This housing bolts a planetary gearbox to the machine, carries the output shaft's front bearing and is the fixed ring gear. Stations run from the pilot's front edge.

- Machine: pilot 180 g6, mounting face at 30, flange 220 square, four M16 on a 250 circle on the diagonals, heads behind.
- Lip seal 130 x 170 x 12 from 0.5.
- Bearing cup 170 outside, 29 wide, ending at 51. It carries 72 kN radially and 41 kN towards the motor.
- Three planets, 33 teeth, module 1.75, 48.125 off axis, from 66.65 to 111.65. Ring torque is 1,600 N m, 4,800 in an emergency stop.
- The next housing meets it at 123, with a 163.96 spigot 9 long that carries a 2.5 O-ring at 118, eight M8 on a 186 circle 11 degrees either side of the diagonals, and two 8 mm dowels on 196 at 0 and 180 degrees.

It is hosed down. Stay inside the 220 square. We need 300 a year.

Bearing seat, gear and outside skin are one piece, so I need a stainless steel that hardens: 420, forged, tempered and milled all over. The seal sits inside the pilot, with a wall of 5 around it, and most of the cup lies within the flange.

The planets and their orbit fix the ring at 88 teeth. Each planet pushes with 1,600 / 0.077 / 3 = 6.9 kN. That is about 610 MPa on the flanks with a load factor of 1.4, too near the limit of tempered 420, so the teeth are induction-hardened to 50 HRC. Their gaps are broached 0.03 wider than nominal, as the quench may close them.

The cup's shoulder has a bore of 160 and the ring's roots are 158.4, so a broach passes right through. Behind the teeth a recess of 164 takes the next housing's spigot.

The flange is 20 thick. Behind it the body keeps the 220 flats, and corner grooves of R16 clear the M16 heads. The M8 threads are 17 deep, and the dowel holes are 0.1 over so that the dowels slide in.

The part in CadQuery (millimetres):

```python
"""Front housing, built with z = 0 on the pilot's front edge and z toward the motor.

A name that ends in _at or _end is a station from the output shaft's tip, which lies 108 in front of that edge.
"""

import math
import cadquery as cq

pilot_d, pilot_r = 180, 2  # g6
flats, flange_corner_d, body_corner_d = 220, 292, 249
edge = 0.5
pilot_at, flange_at, body_at, seam_at = 108, 138, 158, 231
bolt_circle, groove_r = 250, 16
corner_angles = [45 + 90 * k for k in range(4)]
bolt_hole_d = 17  # ISO 273 clearance for M16
cup_seat = 0.04
dowel_play = 0.1
pilot_slip = 0.025
lead = 1
front_bearing_d, front_bearing_width, front_bearing_cup_width = 170, 38, 29  # ISO 355 32022 X
output_seal_d = front_bearing_d
joint_screw_d, joint_screw_drill = 8, 6.8  # ISO 4762, class 12.9; 40 N m, with thread locker
tap_depth = 17
drill_depth = 21
dowel_d, dowel_drill, dowel_hole_depth = 8, 7.8, 12
sun_teeth = 22
planet_teeth = 33
pressure_angle = 20
ring_teeth = sun_teeth + 2 * planet_teeth
second_module, second_ring_thinning, second_window_at = 1.75, 0.03, 174
front_bearing_at = 121
middle_at = 222
front_spigot_d = 164
joint_circle, joint_angles = 186, [a + side * 11 for a in corner_angles for side in (-1, 1)]
front_dowel_circle, front_dowel_angles = 196, [0, 180]
front_shoulder_d = 160
front_bearing_end = front_bearing_at + front_bearing_width
cup_mouth_at = front_bearing_end - front_bearing_cup_width - lead
second_ring_end = middle_at - edge
pilot_fit_d = pilot_d - pilot_slip


def ring_bore(module):
    return module * (ring_teeth - 2)


def drill_point(d, angle=140):
    return d / 2 / math.tan(math.radians(angle / 2))


def polar(radius, degrees):
    return radius * math.cos(math.radians(degrees)), radius * math.sin(math.radians(degrees))


def around(circle, angles):
    return [polar(circle / 2, a) for a in angles]


def turned(points):
    """A half section of (radius, z) points, revolved about z."""
    return cq.Workplane("XZ").polyline(points).close().revolve(360, (0, 0, 0), (0, 1, 0))


def notches(circle, radius, z, height, side=50):
    """Square notches in the corners, each with its root rounded about a bolt's place."""
    places = around(circle + 2 * (side / 2 - radius) * math.sqrt(2), corner_angles)
    return (cq.Workplane("XY", origin=(0, 0, z))
            .pushPoints(places).rect(side, side).extrude(height)
            .edges("|Z").fillet(radius))


def involute_wheel(module, teeth, thickness, root, low, high, tip, z, angle=pressure_angle):
    """A toothed outline with a tooth on x: involute flanks from the radius low to high, joined by arcs through root and tip."""
    pitch, step = module * teeth / 2, 360 / teeth
    base = pitch * math.cos(math.radians(angle))
    roll = lambda r: math.sqrt((r / base) ** 2 - 1)
    involute = lambda t: t - math.atan(t)
    rolls = [roll(low) + (roll(high) - roll(low)) * k / 4 for k in range(5)]
    flank = [(base * math.hypot(1, t), math.degrees(thickness / 2 / pitch + involute(roll(pitch)) - involute(t))) for t in rolls]
    foot, crest = flank[0][1], flank[-1][1]
    wheel = cq.Workplane("XY", origin=(0, 0, z)).moveTo(*polar(low, -foot))
    for middle in (k * step for k in range(teeth)):
        wheel = (wheel
                 .spline([polar(r, middle - a) for r, a in flank[1:]], includeCurrent=True)
                 .threePointArc(polar(tip, middle), polar(high, middle + crest))
                 .spline([polar(r, middle + a) for r, a in flank[-2::-1]], includeCurrent=True)
                 .threePointArc(polar(root, middle + step / 2), polar(low, middle + step - foot)))
    return wheel.close()


def ring_gaps(module, thinning, z):
    """What the broach takes from a ring: it leaves round roots, and a gap on x."""
    low, high, tip = (module * (ring_teeth / 2 + k) for k in (-1.1, 1.05, 1.25))
    return involute_wheel(module, ring_teeth, math.pi * module / 2 + thinning, low, low, high, tip, z)


def blind_hole(d, depth, drill, drilled):
    """A tapped or reamed hole that goes down from z = 0, with its drill's point."""
    return turned([(0, 0), (0, -drilled - drill_point(drill)), (drill / 2, -drilled),
                   (drill / 2, -depth), (d / 2, -depth), (d / 2, 0)])


# diameters and stations
front_outside = [
    (pilot_fit_d, pilot_at), (pilot_fit_d, flange_at),
    (flange_corner_d, flange_at), (flange_corner_d, body_at),
    (body_corner_d, body_at), (body_corner_d, seam_at)]
front_inside = [  # the cup's shoulder is wider than the ring's roots, so the broach passes right through
    (output_seal_d, pilot_at), (output_seal_d, cup_mouth_at),
    (front_bearing_d - cup_seat, cup_mouth_at), (front_bearing_d - cup_seat, front_bearing_end),
    (front_shoulder_d, front_bearing_end), (front_shoulder_d, second_window_at),
    (ring_bore(second_module), second_window_at), (ring_bore(second_module), second_ring_end),
    (front_spigot_d, second_ring_end), (front_spigot_d, seam_at)]

top = seam_at - pilot_at
innermost, outermost = cq.selectors.RadiusNthSelector(0), cq.selectors.RadiusNthSelector(-1)
housing = turned([(d / 2, at - pilot_at) for d, at in front_inside + front_outside[::-1]])
housing = housing.edges("%CIRCLE").edges(innermost).edges(">Z").chamfer(edge)  # the ring's bore
housing = housing.faces("<Z").edges(innermost).chamfer(lead)
housing = housing.faces(">Z").edges(innermost).chamfer(lead)
housing = housing.faces("<Z").edges(outermost).fillet(pilot_r)

housing = housing.intersect(cq.Workplane("XY").box(flats, flats, 3 * top))
housing = housing.cut(notches(bolt_circle, groove_r, body_at - pilot_at, top))
housing = housing.cut(
    cq.Workplane("XY").pushPoints(around(bolt_circle, corner_angles)).circle(bolt_hole_d / 2).extrude(top))

tapped_hole = blind_hole(joint_screw_d, tap_depth, joint_screw_drill, drill_depth)
for x, y in around(joint_circle, joint_angles):
    housing = housing.cut(tapped_hole.translate((x, y, top)))
dowel_hole = blind_hole(dowel_d + dowel_play, dowel_hole_depth, dowel_drill, dowel_hole_depth + 1)
for x, y in around(front_dowel_circle, front_dowel_angles):
    housing = housing.cut(dowel_hole.translate((x, y, top)))

housing = housing.cut(ring_gaps(second_module, second_ring_thinning, second_window_at - pilot_at).extrude(top))

result = housing
```
